- Carries a vacuum interrupter's fixed end and leads its current to a vertical outgoing bar.
- Datum: the interrupter's axis and the top of the moulded floor beneath it.
- Interrupter: end face 40 mm in diameter, M10 thread on the axis. A metal sleeve lies flush in the floor below.
- The floor ends 29 mm behind the axis.
- Bar: 40 × 6 mm, rear face 37 mm behind the axis, top edge 24 mm below the floor's top, with a 13.5 mm hole for M12 at 39 mm below. Another metal sleeve faces it from 43 mm behind the axis.
- Room: 41 mm in front of the axis, 75 mm across, 62 mm down.
- Loads: 630 A; 20 kA for 4 s; about 1.4 kN downward from the contact spring.
- 6,000 needed each year.

The current turns a corner here, from a horizontal end face to a vertical bar. One folded angle does it without an extra joint. It is laser-cut from 6 mm copper, 40 mm wide like the bar: 240 mm², or 2.6 A/mm² at 630 A. At 20 kA that is 83 A/mm² for 4 s, still to be tested.

The flat part runs from 22 mm in front of the axis to 28 mm behind it, so the whole 40 mm end face sits clear of the bend. The spring's force goes straight through the copper into the floor.

The leg drops behind the floor's edge and fills the 6 mm gap between bar and sleeve, so the M12 bolt clamps metal on metal. It ends 59 mm below the floor's top and overlaps the bar by 35 mm.

The inner bend radius is 9 mm, 1.5 times the thickness, which spares the copper from cracking. Silver plating keeps both bolted faces low in resistance.

The model, in build123d:

```python
"""Outlet seat, drawn upside down, with its leg pointing up.

The interrupter's axis is at x = -404, and +x is to the rear; z = 0 is the face under the interrupter, 6 mm above the floor's top.
"""

from build123d import *

UP = (Align.CENTER, Align.CENTER, Align.MIN)
CUT = Mode.SUBTRACT
CLEAR = {4: 4.5, 5: 5.5, 6: 6.6, 8: 9, 10: 11, 12: 13.5}
SHEET = 4
BOTTLE_X = -404
FLOOR_Z = 417
BAR_X, BAR_W, BAR_T, BAR_HOLES = -367, 40, 6, (20, 60, 378)  # holes by their height above the bar's lower end; the last is the one bolted to this seat
BOTTLE_Z = FLOOR_Z + BAR_T


def outline(*corners, mode=Mode.ADD):
    """Draws a polygon in the open sketch; a corner's third number is its radius."""
    with BuildSketch() as shape:
        turning = sum(a[0] * b[1] - a[1] * b[0] for a, b in zip(corners, corners[1:] + corners[:1]))
        Polygon(*[c[:2] for c in corners][:: 1 if turning > 0 else -1], align=None)
        for x, y, radius in (c for c in corners if len(c) == 3):
            fillet(shape.vertices().sort_by_distance((x, y, 0))[0], radius)
    add(shape.sketch, mode=mode)


def folded(x0, x1, legs, y0, y1, t=SHEET, z=0, radius=1):
    """Adds a sheet that lies on z, with its edges at x0 and x1 folded up to the heights in legs; the inner radius is in thicknesses."""
    ends = [[(x, z, (radius + 1) * t), (x, z + leg), (x + way * t, z + leg), (x + way * t, z + t, radius * t)] if leg else [(x, z), (x, z + t)]
            for x, way, leg in zip((x0, x1), (1, -1), legs)]
    with BuildSketch(Plane.XZ.offset(-y1)) as section:
        outline(*ends[0], *ends[1][::-1])
    extrude(section.sketch, y1 - y0)


def drill(d, at, way, depth):
    with Locations(Plane(at, z_dir=way)):
        Cylinder(d / 2, depth, align=UP, mode=CUT)


with BuildPart() as seat:
    folded(BOTTLE_X - 22, BAR_X + BAR_T, (0, BOTTLE_Z - 358), -BAR_W / 2, BAR_W / 2, BAR_T, radius=1.5)
    drill(CLEAR[10], (BOTTLE_X, 0, 0), (0, 0, 1), BAR_T)
    drill(CLEAR[12], (BAR_X, 0, BOTTLE_Z - BAR_HOLES[2]), (1, 0, 0), BAR_T)

result = seat.part
```
